- Small bevel gear at the end of an upright shaft. One drives the feed wheel of a sewing machine, an equal one the roller above the work.
- Datum: the point where the two axes cross at 90 degrees.
- Mate: bevel gear with 22 teeth, module 0.8, profile shift -0.3, face width 3 mm, turning at half the pinion's speed. The wheel behind it comes within 5.9 mm of the pinion's axis.
- The 8 mm shaft ends 13 mm from the datum, with a socket 4 mm wide and 9 mm deep, its mouth chamfered by 0.5 mm. It runs in a bush, 8 mm inside and 12 mm outside, whose end face is 13.1 mm from the datum and must carry the shaft's weight.
- In the feed wheel's post, the pinion stands in an 11 mm bore, which it enters from the shaft's side.
- Load: 30 N at the wheel's 13 mm radius, halved by the gears: 0.2 N m, in steps.
- Greased by hand.
- 4,000 a year, ordered with the machine's other gears, 28,000 in all.

Half speed from 22 teeth calls for 11 on the pinion. So few teeth would be undercut, and a profile shift of 0.3 prevents that. The tips measure 10.7 mm and just pass the 11 mm bore.

At their small end the teeth's root is only 5.2 mm across, which leaves no room for a bore. The gear is solid, with a ground spigot 4.02 mm thick and 7 mm long that is pressed into the shaft. A set screw has no place there, as the bush begins 0.1 mm behind the shaft's end.

A 9.5 mm collar rests on the bush and carries the shaft. It also stays 1.1 mm clear of the wheel. Between collar and teeth, a 5.6 mm neck lets the tooth gaps run out and keeps the collar 1.4 mm off the mate's teeth.

With 28,000 gears a year, moulding in metal pays, and the teeth need no cutting. Two slides form the neck. 16MnCr5 is case-hardened against wear, and the inside corners at neck and spigot have 0.5 mm radii.

The part in CadQuery (millimetres):

```python
"""Feed pinion."""

import math
import cadquery as cq

TIGHT = 0.02  # goes onto a shaft that is pressed in
HARD_ROOT = 0.5  # the radius in the inside corners of hardened pieces, and the chamfer of a bore that goes up to one
FEED_PINION = (0.8, 11, 22, 3, 0.3)
PINION_BACK = 13
PINION_SPIGOT = 4

# Straight bevel teeth, 20 degrees, apex at the origin, hub toward +z, a gap on +x.
module, teeth, mate, face, shift = FEED_PINION
cone, distance = math.atan2(teeth, mate), module * math.hypot(teeth, mate) / 2
toe, tip, root = 1 - face / distance, module * (1 + shift), -module * (1.25 - shift)
virtual, pressure = module * teeth / 2 / math.cos(cone), math.radians(20)


def heel(height, across=0):
    return cq.Vector(
        distance * math.sin(cone) + height * math.cos(cone),
        across,
        distance * math.cos(cone) - height * math.sin(cone),
    )


def flank(height, side):
    roll = math.acos(min(1, virtual * math.cos(pressure) / (virtual + height)))
    gap = module * (math.pi / 2 - 2 * shift * math.tan(pressure) + 0.05)  # with backlash
    half = gap / 2 / virtual + math.tan(roll) - roll - math.tan(pressure) + pressure
    return heel((virtual + height) * math.cos(half) - virtual, side * (virtual + height) * math.sin(half))


def gap_section(size):
    left, right = (
        [flank(h, side) * size for h in (root, (root + tip) / 2 + 0.2, tip + 0.4)]
        for side in (1, -1)
    )
    return cq.Wire.assembleEdges([
        cq.Edge.makeThreePointArc(*left),
        cq.Edge.makeLine(left[2], right[2]),
        cq.Edge.makeThreePointArc(*right[::-1]),
        cq.Edge.makeLine(right[0], left[0]),
    ])


rim = [(p.x, p.z) for p in (heel(root - 0.3) * toe, heel(tip) * toe, heel(tip), heel(root - 0.3))]
heel_z = rim[3][1]
neck_r = 2.8
r = (PINION_SPIGOT + TIGHT) / 2

gear = (
    cq.Workplane("XZ")
    .moveTo(0, rim[0][1])
    .lineTo(*rim[0])
    .lineTo(*rim[1])
    .lineTo(*rim[2])
    .lineTo(*rim[3])
    .lineTo(neck_r + HARD_ROOT, heel_z)
    .tangentArcPoint((neck_r, heel_z + HARD_ROOT), relative=False)
    .lineTo(neck_r, 10.5 - HARD_ROOT)
    .tangentArcPoint((neck_r + HARD_ROOT, 10.5), relative=False)
    .lineTo(4.75, 10.5)
    .lineTo(4.75, PINION_BACK)
    .lineTo(r + HARD_ROOT, PINION_BACK)
    .tangentArcPoint((r, PINION_BACK + HARD_ROOT), relative=False)
    .lineTo(r, PINION_BACK + 6.7)
    .lineTo(r - 0.3, PINION_BACK + 7)
    .lineTo(0, PINION_BACK + 7)
    .close()
    .revolve(360, (0, 0, 0), (0, 1, 0))
)

tooth_gap = cq.Workplane(obj=cq.Solid.makeLoft([gap_section(toe - 0.03), gap_section(1.01)], True))
for i in range(teeth):
    gear = gear.cut(tooth_gap.rotate((0, 0, 0), (0, 0, 1), i * 360 / teeth))

result = gear
```
